- Keeps splashing water out of a sensor box under its removable lid, to IP44.
- The box measures 978 x 628 outside. Its walls turn inward at the top in a level lip that ends 16 from the outside; the outer bend has a radius of 4.
- The lid is 3 mm aluminium. A separate frame inside the box carries it, 3.5 above the lip, so the gap is fixed whatever the screws do.
- The lid's screws pass inside the lip, not through it.
- The lid comes off for service and goes back on the same seal.
- Two a year.

Since the frame sets the gap, the seal only has to fill 3.5 mm with a gentle push. Foam 5 thick does that when squeezed by 30%. Solid rubber would push back much harder against a thin lid.

The band is 12 wide. Its outer edge, 970 x 620, starts 4 inside the box's wall, where the bend ends and the lip becomes flat. Its inner edge, 946 x 596, ends with the lip. No screw crosses it, so it needs no holes.

I cut it by laser as one closed frame from sheet. Strips would save material, but they leave four joints at the corners, where water runs. Glued to the lip, it stays in place when the lid is lifted.

CAD program (OpenSCAD, mm):

```openscad
// Deck gasket.

$fn = 96;

TUB_L = 978;
TUB_W = 628;
TUB_LIP = 16;
FOAM_T = 5;
eps = 0.01;

// A rectangle centred on the origin, its corners rounded to radius r.
module rectangle(length, width, r) {
    offset(r) square([length - 2 * r, width - 2 * r], center = true);
}

module slab(length, width, z0, z1, r) {
    translate([0, 0, z0])
        linear_extrude(z1 - z0) rectangle(length, width, r);
}

difference() {
    slab(TUB_L - 8, TUB_W - 8, 0, FOAM_T, 4);
    slab(TUB_L - 2 * TUB_LIP, TUB_W - 2 * TUB_LIP, -eps, FOAM_T + eps, 2);
}
```
